The front housing of a small planetary gearhead carries the output shaft and joins the gearhead to its mounting plate. Take the ring gear's front face as zero. The ring is 60 mm across, with a 45 mm register bore 2.5 mm deep and four M3 tie screws on a 52 mm circle, whose 5.5 mm heads may not stand out at the plate. The plate's face is at 11 mm; it is 8 mm thick, with a 32 mm bore and four M4 screws on a 46 mm circle, turned 45° from the tie screws. A 35 mm planet flange turns up to 0.7 mm short of zero. The 12 mm shaft runs in two 6901 bearings (24 outside, 6 wide) between 4.5 and 16.5 mm. Peak torque is 11 N m; 900 are needed yearly.

What matters is that ring, bearings and plate share one axis. The 44.96 mm register and the 24 mm bearing bore are therefore turned in one chucking, and the 31.96 mm pilot in the next. 6061 is stiff enough for the load and quick to turn; at 900 a year a casting would still need all these cuts.

The bearing bore runs into the pilot, so the bearings sit partly inside the mounting plate and the nose needs only 11 mm of body. A lip with a 20 mm bore stops the bearings at the front and a groove for a bore circlip holds them at the back. A 37 mm recess clears the turning flange by 1 mm all round.

Counterbores 4 mm deep sink the tie screws' heads below the face. The M4 threads are 7.5 mm deep and lie between them, so neither set breaks into the other.

The part in FreeCAD (millimetres):

```python
"""Gearhead nose."""

import FreeCAD as App
import Part
from FreeCAD import Vector

PITCH = {2.5: 0.45, 3: 0.5, 4: 0.7, 5: 0.8}
CLEAR = {2.5: 2.9, 3: 3.4, 4: 4.5, 5: 5.5}
LEAD = 0.5  # lead-in chamfer
SLIP = 0.04  # off a spigot's diameter
MOUNT_STATION = 170
GEAR_D = 60
NOSE_L = 11
NOSE_STATION = MOUNT_STATION - NOSE_L
REGISTER_D = 45
REGISTER_L = 2
TIE_PCD, TIE_HEAD_D, TIE_HEAD_DEPTH = 52, 6, 4
FACE_PCD, FACE_THREAD, PILOT_D, PILOT_L, NOSE_LIP, NOSE_LIP_D, NOSE_ROOM = 46, 7.5, 32, 7, 1.5, 20, 37
NOSE_BEARING = (12, 24, 6, 15.8)  # 6901
RING_CLIP_T, RING_CLIP_GROOVE_D = 1.2, 25.2
LIP_STATION = MOUNT_STATION + PILOT_L - NOSE_LIP
SEAT_STATION = LIP_STATION - 2 * NOSE_BEARING[2]


def chamfered(section):
    """A section's corners (diameter, z) or (diameter, z, chamfer), as points (radius, 0, z)."""
    spots, points = [Vector(c[0] / 2, 0, c[1]) for c in section], []
    for i, corner in enumerate(section):
        if len(corner) > 2:
            for j in (i - 1, i + 1):
                way = spots[j % len(spots)] - spots[i]
                way.normalize()
                points.append(spots[i] + way * corner[2])
        else:
            points.append(spots[i])
    return points


def revolved(section):
    points = chamfered(section)
    face = Part.Face(Part.makePolygon(points + [points[0]]))
    return face.revolve(Vector(0, 0, 0), Vector(0, 0, 1), 360)


def hole(diameter, depth):
    return Part.makeCylinder(diameter / 2, depth, Vector(0, 0, -depth))


def tap_drill(size, depth):
    """Diameter and depth of the drilled hole under a thread."""
    return size - PITCH[size], depth + 2 * PITCH[size]


def tapped_hole(size, depth):
    return hole(size, depth).fuse(hole(*tap_drill(size, depth)))


def groove(inside, outside, z, width):
    return revolved([(inside, z), (outside, z), (outside, z + width), (inside, z + width)])


def polar(shape, pcd, start=0):
    """Four copies of a hole around the nose's front face."""
    first = shape.translated(Vector(pcd / 2, 0, NOSE_L))
    return [first.rotated(Vector(0, 0, 0), Vector(0, 0, 1), start + 90 * i) for i in range(4)]


NOSE_GROOVE = (SEAT_STATION - NOSE_STATION - RING_CLIP_T - 0.1, RING_CLIP_T + 0.1)  # start, width
NOSE_SECTION = [(NOSE_ROOM, -REGISTER_L), (REGISTER_D - SLIP, -REGISTER_L, LEAD), (REGISTER_D - SLIP, 0), (GEAR_D, 0, LEAD), (GEAR_D, NOSE_L, LEAD),
                (PILOT_D - SLIP, NOSE_L), (PILOT_D - SLIP, NOSE_L + PILOT_L, LEAD), (NOSE_LIP_D, NOSE_L + PILOT_L), (NOSE_LIP_D, LIP_STATION - NOSE_STATION),
                (NOSE_BEARING[1], LIP_STATION - NOSE_STATION), (NOSE_BEARING[1], 0.5, LEAD), (NOSE_ROOM, 0.5)]


def make_gearhead_nose():
    nose = revolved(NOSE_SECTION)
    nose = nose.cut(groove(NOSE_LIP_D, RING_CLIP_GROOVE_D, *NOSE_GROOVE))
    tie_hole = hole(CLEAR[3], NOSE_L + 1).fuse(hole(TIE_HEAD_D, TIE_HEAD_DEPTH))
    for cutter in polar(tie_hole, TIE_PCD) + polar(tapped_hole(4, FACE_THREAD), FACE_PCD, 45):
        nose = nose.cut(cutter)
    return nose.removeSplitter()


result = make_gearhead_nose()
Part.show(result)
```
